Two blades of a folding propeller turn on shoulder screws 9.5 mm to each side of the shaft, and a spring washer on each blade, 8 mm across and pressed from 0.6 to 0.3 mm high, pushes up with 4 N to give the fold its friction, and 2 N is the least that holds a folded blade; this part holds the washers down and turns at up to 7,500 rpm. It rests on two lugs, 9.7 mm long and 2.4 mm wide, whose middles lie 5.8 mm from the line through the screws; the screws' shoulders are 4.47 mm thick, and their 7 mm heads, 1.4 mm high, have their undersides 1.2 mm above the lugs' tops. Make 12,000 a year, for use outdoors.

The load is small: at most 4 N a washer, passed straight to the screw head above it. What matters is mass, symmetry and a fixed height, so I mould the plate in PA6-GF30.

It is 2.2 mm thick. Counterbores 7.4 mm wide and 1.05 mm deep take the screw heads and leave a floor of 1.15 mm, a little less than the 1.2 mm between lugs and heads. The moulding scatters by about 0.05 mm either way, so the floor comes out at 1.1 to 1.2 mm. If it were drawn at the full 1.2 mm, about half the plates would be too thick, by up to 0.05 mm, and hold their screws off the seats that carry the blades. The price is that the washers lift the plate off the lugs, by 0.1 mm at most, against the heads. There they still push with at least 4 × 0.2 / 0.3 = 2.7 N, and 2 N holds a folded blade. The 4.66 mm holes clear the shoulders by about 0.1 mm a side, so the plate doesn't take the blades' pull from the screws.

The outline is 30 mm long. It is about 14 mm wide round the heads, enough to cover the washers, and waisted to 11 mm in the middle, where it still reaches over the lugs. The upper edge is bevelled. There is a 2.6 mm hole in the centre. A two-part mould makes it without slides.

The model, in CadQuery:

```python
"""Hub plate. The z axis is the shaft's, and heights count from the lower edge of the motor's bell: the lugs' tops are at 20.5."""

import math
import cadquery as cq


def both(half):
    """A whole outline from the corners of one half, mirrored about the x axis."""
    return [(x, -y, *rest) for x, y, *rest in half] + list(half)[::-1]


PIVOT_X = 9.5
PIVOT_D = 4.5
PIVOT_HEAD_D = 7
HUB_PLATE_Z = 20.5
HUB_PLATE_T = 2.2
HUB_PLATE = [(-15, -5.2, 4), (-8.5, -7.6, 4), (0, -4.8, 4), (8.5, -7.6, 4), (15, -5.2, 4)]  # half its waisted outline


def legs_of(corners):
    """For each corner: its point, the ways to its neighbours, and how far its rounding reaches along them."""
    points = [cq.Vector(x, y) for x, y, _ in corners]
    for k, point in enumerate(points):
        back, on = points[k - 1] - point, points[(k + 1) % len(points)] - point
        reach = min(corners[k][2], 0.48 * back.Length, 0.48 * on.Length)
        yield point, back.normalized(), on.normalized(), reach


def inset(corners, distance):
    """The outline moved inward all round (outward if negative)."""
    turn = math.copysign(1, sum(a[0] * b[1] - b[0] * a[1] for a, b in zip(corners, [*corners[1:], corners[0]])))
    moved = []
    for point, back, on, reach in legs_of(corners):
        first, second = cq.Vector(back.y, -back.x) * turn, cq.Vector(-on.y, on.x) * turn
        shift = (first + second) * (distance / (1 + first.dot(second)))
        moved.append((point.x + shift.x, point.y + shift.y, max(reach - shift.dot(on), 0.25)))
    return moved


def outline(corners, height):
    """A closed wire through corners (x, y, reach), each rounded by an arc that reaches so far along both sides."""
    wire = cq.Workplane("XY", origin=(0, 0, height))
    for k, (point, back, on, reach) in enumerate(legs_of(corners)):
        start, end = point + back * reach, point + on * reach
        middle = (start + end) * 0.5
        share = (back - on).Length / 2
        through = middle + (point - middle) * (share / (1 + share))
        wire = wire.lineTo(start.x, start.y) if k else wire.moveTo(start.x, start.y)
        wire = wire.threePointArc((through.x, through.y), (end.x, end.y))
    return wire.close().val()


def stack(levels):
    """A ruled solid through (height, corners) levels."""
    return cq.Solid.makeLoft([outline(corners, height) for height, corners in levels], True)


top = HUB_PLATE_Z + HUB_PLATE_T
plate = cq.Workplane(
    obj=stack([(HUB_PLATE_Z, both(HUB_PLATE)), (top - 0.6, inset(both(HUB_PLATE), 0.1)), (top, inset(both(HUB_PLATE), 0.6))])
)
plate = (
    plate.copyWorkplane(cq.Workplane("XY", origin=(0, 0, top)))
    .pushPoints([(0, 0)])
    .hole(2 * 1.3)
    .pushPoints([(-PIVOT_X, 0), (PIVOT_X, 0)])
    .cboreHole(PIVOT_D + 2 * 0.08, PIVOT_HEAD_D + 2 * 0.2, 1.05)  # the floor, 1.15 +/- 0.05, never fills more than the 1.2 under the heads
)

result = plate
```
